One side of a welding positioner's box cradle also has to carry the gear rim that tilts it. Datum: the tilt axis, u rearward, v up, angles from u.

- The box it closes is 360 mm wide, from v = 108 down to −277. A 100 mm round boss sits on the axis.
- Gear rim: its recess has a 366.03 mm radius and its inner edge 328. Seven M10 threads lie at radius 346, from −11.5° in steps of −26°; two 10 mm dowels lie at −24.5° and −154.5°.
- A switch tab sits on the upper edge, which must fall at 13° to u = 360, v = 66.
- Threads for an earth lead, M10 at (−20, −258), and cable clips, M5 at (−33, −205), (50, −112) and (−65, −112).
- Tooth force at 384 mm radius: 7.2 kN, or 13.5 kN stalled.
- Production: 40 a year.

The rim must run true to the tilt axis, yet this plate is welded into a box. So I cut it by laser from 12 mm S235 with stock on the round edge, and after welding mill that edge to 366 mm radius from the bored boss. The edge itself centres the rim. In the same machining the rim's seat is faced 1 mm deep outside radius 326, which leaves 11 mm.

Seven 11 mm clearance holes take the screws. The dowel holes are reamed through rim and plate together. Stalled, the two dowels share 13.5 × 384 / 346 = 15 kN, and each bears on the plate with 7,500 / (10 × 11) = 68 MPa, fine for mild steel.

The top is straight over the box, then falls at 13° on both sides to the arc. The centre hole is 100.4 mm, so the boss drops in for welding.

CAD program (CadQuery, mm):

```python
"""Sector plate."""

import math
import cadquery as cq


def sin(angle):
    return math.sin(math.radians(angle))


def cos(angle):
    return math.cos(math.radians(angle))


def polar(radius, angle):
    return (radius * cos(angle), radius * sin(angle))


CLEAR = {3: 3.4, 4: 4.5, 5: 5.5, 6: 6.6, 8: 9, 10: 11, 12: 13.5}
TILT_M = 4
SECTOR_Z = 192


class BOSS:
    d = 100


class RIM:
    inner = 328
    tip = TILT_M * (SECTOR_Z + 2) / 2
    circle = 346
    screws = 7
    first_screw = -11.5
    screw_pitch = 26


RIM_SCREWS = [polar(RIM.circle, RIM.first_screw - RIM.screw_pitch * k) for k in range(RIM.screws)]
RIM_DOWELS = [polar(RIM.circle, RIM.first_screw - k * RIM.screw_pitch) for k in (0.5, RIM.screws - 1.5)]  # reamed through rim and plate together
DOWEL_D = 10


class SECTOR:
    t = 12
    r = 366  # its round edge is the rim's pilot
    fall = 13
    seat = RIM.inner - 2
    faced = 1


class CRADLE:
    half = 180
    top = 108


WELD_GAP = 0.4  # a cut hole over the round that is welded into it


class BOND_AT:
    cradle = (-20, -258)  # u, v of the bonding lead's bolt, on bare metal


BOND_CLIP = (-33, -205, -90)  # u, v, in the cradle
RETURN_CLIPS = ((50, -112, 180), (-65, -112, 180))  # u, v: they keep the welding return on the sector plate, away from the wheel


def screws_of(*clips):
    return [clip[:2] for clip in clips]


def sector_corner(r):
    """Where a shoulder of the sector plate, falling from the cradle's top corner, meets that radius."""
    along = CRADLE.half * cos(SECTOR.fall) - CRADLE.top * sin(SECTOR.fall)
    length = math.sqrt(along**2 + r**2 - CRADLE.half**2 - CRADLE.top**2) - along
    return (CRADLE.half + length * cos(SECTOR.fall), CRADLE.top - length * sin(SECTOR.fall))


SECTOR_CORNER = sector_corner(SECTOR.r)

u, v = SECTOR_CORNER
plate = (
    cq.Workplane("XY")
    .moveTo(u, v)
    .lineTo(CRADLE.half, CRADLE.top)
    .lineTo(-CRADLE.half, CRADLE.top)
    .lineTo(-u, v)
    .threePointArc((0, -SECTOR.r), (u, v))
    .close()
    .extrude(SECTOR.t)
)

for places, d in (
    ([(0, 0)], BOSS.d + WELD_GAP),
    (RIM_SCREWS, CLEAR[10]),
    (RIM_DOWELS, DOWEL_D),
    ([BOND_AT.cradle], 10),
    (screws_of(BOND_CLIP, *RETURN_CLIPS), 5),
):
    plate = plate.pushPoints(places).circle(d / 2).cutBlind(SECTOR.t)

# the rim's seat, faced in the welded cradle
seat = cq.Workplane("XY").circle(RIM.tip).circle(SECTOR.seat).extrude(SECTOR.faced)

result = plate.cut(seat)
```
